This is the front half of a pipette's handle, with openings for display, keys and charging plug. Sizes in mm: heights from the handle's foot, depths forward from the seam.
- Grip at most 32 wide, 22 deep
- Foot: 13.8 column, axis 3 behind the seam, narrowing to 13.4 at 20.5; its ledge at 1.44 must hold the cover down
- Rear half: tongues 7 wide reach 3 forward at 27.5 and 76.5, outer faces 11.3 and 12 from centre, windows 4.4 x 1.8; a 1.3 high lip starts 1.18 under the skin
- Cap at 95.5 at the seam, its underside falling 5° toward the front, with pockets 1.3 wide, 13.3 aside, 1.45 high, reaching 2.85 forward
- Display 17.6 x 31 centred at 53.8, under a 1.15 thick lens, 23 wide
- Four keys above the lens, from 71 to 91, on 4.5 square switches whose bodies reach 14.2 forward: three at 75.3, 6.8 apart, and one in the middle at 84.2
- Micro-USB socket on the left at 56.5, 9.35 deep; plug body 8.5 x 10.6 must reach 11.7 from centre
- 70% ethanol; 12,000 a year

Nearly everything the user sees or plugs in passes through this wall, so its openings set most of the shape. PC-ABS is tough enough for a hand tool, and 12,000 a year pays for an injection mould with side cores.

The grip is 28.2 mm wide and 18 mm deep from the seam, with a 2.3 mm wall. The lens lies in a recess 1.2 mm deep. Behind it an 18 x 34.7 mm window clears the display by 0.2 mm on each side. The keys' opening goes right through where the switches stand.

At the seam a 1.1 mm outer edge laps over the rear half's lip. Four barbs, 4 mm wide and 0.55 mm high, catch the tongues' windows by 0.45 mm. Two ribs close on the column, and the lower one sits under its ledge, so the cover can't lift. Two tabs 1.1 mm thick locate the top edge in the cap.

The plug's body enters a 9 x 11.2 mm recess, whose 1.2 mm floor has an 8.2 x 3.2 mm opening for the plug itself.

CAD program (CadQuery, mm):

```python
"""Front cover. The handle's foot is at z = 147.5 and the seam at y = -3; the front faces -y."""

import math
import cadquery as cq

DRAFT = 0.6
LEAN = math.tan(math.radians(DRAFT))
COLUMN_D = 13.8
SEAM_Y, WALL, HANDLE_Z, HANDLE_TOP, RIM_FALL = -3, 2.3, 147.5, 243, 5
HANDLE = [(147, 11.6, 9, 14.5, 2.3, 2.5), (160, 11.8, 12, 14.7, 3, 2.7), (178, 12.8, 16, 15, 4, 3.2), (194, 13.7, 17.6, 15.3, 4.5, 3.5),
          (208, 14.1, 18, 15.4, 4.5, 3.5), (222, 13.8, 18, 15.4, 4.5, 3.5), (232, 13.5, 18, 15.3, 4, 3.5), (238, 13.9, 18.9, 15.9, 3.2, 3.7),
          (244, 15.2, 21.2, 18, 2.7, 4)]
TAB_T = 1.1
TAB_H = 0.9
TOP_TAB_X = 13.3
CAP_GAP = 0.2
SADDLE_T = 1.4
SADDLE_Z = 168
SNAP_Z, SNAP_X, SNAP_LEAN, SNAP_W, SNAP_Y, BARB, REBATE = [175, 224], 12.4, 0.015, 4, 1.8, 0.55, 1.1
OVAL = [(0, 163), (2.6, 164.4), (5.4, 168.5), (8.6, 178), (10.9, 193), (11.6, 206), (10.8, 218.5), (8.5, 228.5), (5.6, 235.3), (2.8, 238.1), (0, 238.8)]
LENS_TOP = 218.5
LENS_T = 1.2
LENS_FLARE = 0.05
KEY_GAP = 0.2
LEDGE_Y = -17.1
KEY_WELL_Y = -16.4  # the opening for the keys goes deep enough to clear the outer switches
BOARD_Y = -13.7
DISPLAY_W = 17.6
DISPLAY_L = 31
DISPLAY_Z = 201.3
USB_Z, USB_Y, USB_FACE = 204, BOARD_Y + 1.35, -11.7  # micro-USB B


def post(d, length, at):
    """A boss or a core pin with draft, d across at its root."""
    return cq.Workplane(obj=cq.Solid.makeCone(d / 2, d / 2 - LEAN * length, length, cq.Vector(*at), cq.Vector(0, 0, 1)))


def box(xs, ys, zs):
    size = [abs(b - a) for a, b in (xs, ys, zs)]
    return cq.Workplane("XY").box(*size, centered=False).translate((min(xs), min(ys), min(zs)))


def across(*outline):
    """A side view, from (y, z) corners, drawn right across the product."""
    return cq.Workplane("YZ", origin=(-50, 0, 0)).polyline(list(outline)).close().extrude(100)


def mirrored(half, y):
    """A smooth closed outline from its right half."""
    points = half + [(-x, z) for x, z in half[-2:0:-1]]
    return cq.Wire.assembleEdges([cq.Edge.makeSpline([cq.Vector(x, y, z) for x, z in points], periodic=True)])


def handle_row(z):
    """The handle's sizes at a height, on smooth curves through its rows."""
    k = min(max(sum(row[0] <= z for row in HANDLE) - 1, 0), len(HANDLE) - 2)
    before, a, b, after = (HANDLE[min(max(i, 0), len(HANDLE) - 1)] for i in range(k - 1, k + 3))
    step = b[0] - a[0]
    t = (z - a[0]) / step
    return [(1 + 2 * t) * (1 - t) ** 2 * q + t * t * (3 - 2 * t) * r + step * t * (1 - t) * ((1 - t) * (r - p) / (b[0] - before[0]) - t * (s - q) / (after[0] - a[0]))
            for p, q, r, s in zip(before[1:], a[1:], b[1:], after[1:])]


def handle(wall=0):
    """The front half of the handle; with a wall, the room under it, which reaches past the seam."""
    sections = []
    for i in range(25):
        z = HANDLE[0][0] + (HANDLE[-1][0] - HANDLE[0][0]) * i / 24 + wall / 10 * (i / 12 - 1)
        half, depth, _, n, _ = handle_row(z)
        half, depth = half - wall, depth - wall
        lean, fine = depth / 40, []
        for k in range(401):
            cos, rise = math.cos(k * math.pi / 400), math.sin(k * math.pi / 400) ** (2 / n) if 0 < k < 400 else 0
            fine.append(cq.Vector((half - lean * rise) * math.copysign(abs(cos) ** (2 / n), cos), SEAM_Y - depth * rise, z))
        run = [0]
        for a, b in zip(fine, fine[1:]):
            run.append(run[-1] + (b - a).Length)
        points = [fine[0]]
        for k in range(1, 14):
            s = run[-1] * k / 14
            j = sum(r <= s for r in run) - 1
            points.append(fine[j] + (fine[j + 1] - fine[j]) * ((s - run[j]) / (run[j + 1] - run[j])))
        points.append(fine[-1])
        ways = [cq.Vector(-lean, way * depth, 0).normalized() * (run[-1] / 14) for way in (-1, 1)]
        past = [p + cq.Vector(0, wall, 0) for p in (fine[-1], fine[0])] if wall else []
        skin = cq.Edge.makeSpline(points, tangents=ways, parameters=list(range(15)), scale=False)
        sections.append(cq.Wire.assembleEdges([skin, *cq.Wire.makePolygon([fine[-1], *past, fine[0]]).Edges()]))
    return cq.Workplane(obj=cq.Solid.makeLoft(sections))


def cover_span():
    """A cover's length, from the base to the cap; both ends have draft."""
    fall = math.tan(math.radians(RIM_FALL))
    return across(*[(SEAM_Y - y, HANDLE_Z + LEAN * y) for y in (-5, 30)], *[(SEAM_Y - y, HANDLE_TOP - CAP_GAP - fall * y) for y in (30, -5)])


def seam_lip(outside, inside, height, past):
    """The strips along both sides of the seam that lie between two depths under the skin."""
    heights = [152 - past, *range(156, 230, 6), 232 + past]
    a, b = ([(handle_row(z)[0] - depth, z) for z in heights] for depth in (outside, inside))
    strip = (
        cq.Workplane("XZ", origin=(0, SEAM_Y, 0))
        .spline(a)
        .lineTo(*b[-1])
        .spline(b[-2::-1], includeCurrent=True)
        .close()
        .extrude(height)
    )
    return strip.mirror("YZ", union=True)


def by_seam(low, high, *section):
    """A block on each side of the seam, from (depth inside the snaps' groove, distance in front of the seam) corners."""
    ends = [
        cq.Wire.makePolygon([cq.Vector(SNAP_X - SNAP_LEAN * (HANDLE_TOP - z) - depth, SEAM_Y - y, z) for depth, y in section], close=True)
        for z in (low, high)
    ]
    return cq.Workplane(obj=cq.Solid.makeLoft(ends, True)).mirror("YZ", union=True)


def snap_grooves():
    """They take the rear cover's tongues, and widen toward the top"""
    low, high, deep = SNAP_Z[0] - SNAP_W / 2 - 1.8, HANDLE_TOP + 15, SNAP_Y + 1.5
    drafted = across((0, low), (SEAM_Y - deep, low), (SEAM_Y - deep - LEAN * (high - low), high), (0, high))
    return by_seam(low, high, (0, -1), (0, 6), (3, 6), (3, -1)).intersect(drafted)


def saddles():
    """Two ribs close on the base's column, and the lower one wedges under its ledge"""
    room = handle(WALL - 0.5)
    column = post(COLUMN_D, 30, (0, 0, HANDLE_Z))
    ribs = [across((-3.1, z), (-3.1, z + SADDLE_T), (-20, z + SADDLE_T + 17 * LEAN), (-20, z - 17 * LEAN)) for z in (HANDLE_Z, SADDLE_Z)]
    return [rib.intersect(room).intersect(cover_span()).cut(column) for rib in ribs]


def cover_tabs():
    """Two tabs go up into the cap"""
    return [box((x - TAB_T / 2, x + TAB_T / 2), (SEAM_Y, SEAM_Y - 2.8), (HANDLE_TOP - 1.5, HANDLE_TOP + TAB_H)) for x in (-TOP_TAB_X, TOP_TAB_X)]


def skin_y(x, z):
    half, depth, _, n, _ = handle_row(z)
    return SEAM_Y - depth * (1 - (x / half) ** n) ** (1 / n)


def oval(z0, z1, back=LEDGE_Y, flare=0):
    """The oval that lens and keys share, between two heights. Flared sides meet the skin without a feather edge."""
    outlines = [mirrored([(x * (1 + flare * (skin_y(x, z) - y)), z) for x, z in OVAL], y) for y in (-11, -24)]
    return (
        cq.Workplane(obj=cq.Solid.makeLoft(outlines))
        .intersect(across((back, 250), (back, 180), (back + 5, 160), (-40, 160), (-40, 250)))
        .intersect(box((-20, 20), (-40, 0), (z0, z1)))
    )


def usb_port():
    """The opening for a micro-USB B plug, in a recess that takes the plug's body"""
    opening = box((-30, -10), (USB_Y - 1.6, USB_Y + 1.6), (USB_Z - 4.1, USB_Z + 4.1))
    return opening.union(box((-30, USB_FACE), (USB_Y - 4.5, USB_Y + 4.5), (USB_Z - 5.6, USB_Z + 5.6)))


cover = handle().intersect(cover_span()).cut(handle(WALL))
cover = cover.cut(oval(0, LENS_TOP, flare=LENS_FLARE).cut(handle(LENS_T)))
cover = cover.cut(oval(LENS_TOP - KEY_GAP, HANDLE_TOP, KEY_WELL_Y))

# the window for the display and the keys' tongues
low = DISPLAY_Z - DISPLAY_L / 2 - 1
half_w = (DISPLAY_W + 0.4) / 2
cover = cover.cut(box((-half_w, half_w), (BOARD_Y - 15, BOARD_Y), (low, LENS_TOP + 1)).edges("|Y").fillet(0.5))

# the floor of the plug's recess
cover = cover.union(
    cq.Workplane("ZX", origin=(USB_FACE + 0.15, USB_Y - 3, USB_Z)).rect(13.6, 2.1).extrude(9.2, taper=DRAFT)
)

for part in cover_tabs() + saddles():
    cover = cover.union(part)
cover = cover.cut(seam_lip(REBATE, WALL + 1, 1.5, 2)).cut(snap_grooves())

# barbs for the tongues
for z in SNAP_Z:
    cover = cover.union(
        by_seam(z - SNAP_W / 2, z + SNAP_W / 2, (-0.9, 0.2), (0, 0.2), (BARB, SNAP_Y - 0.5), (BARB, SNAP_Y), (-0.9, SNAP_Y))
    )

result = cover.cut(usb_port())
```
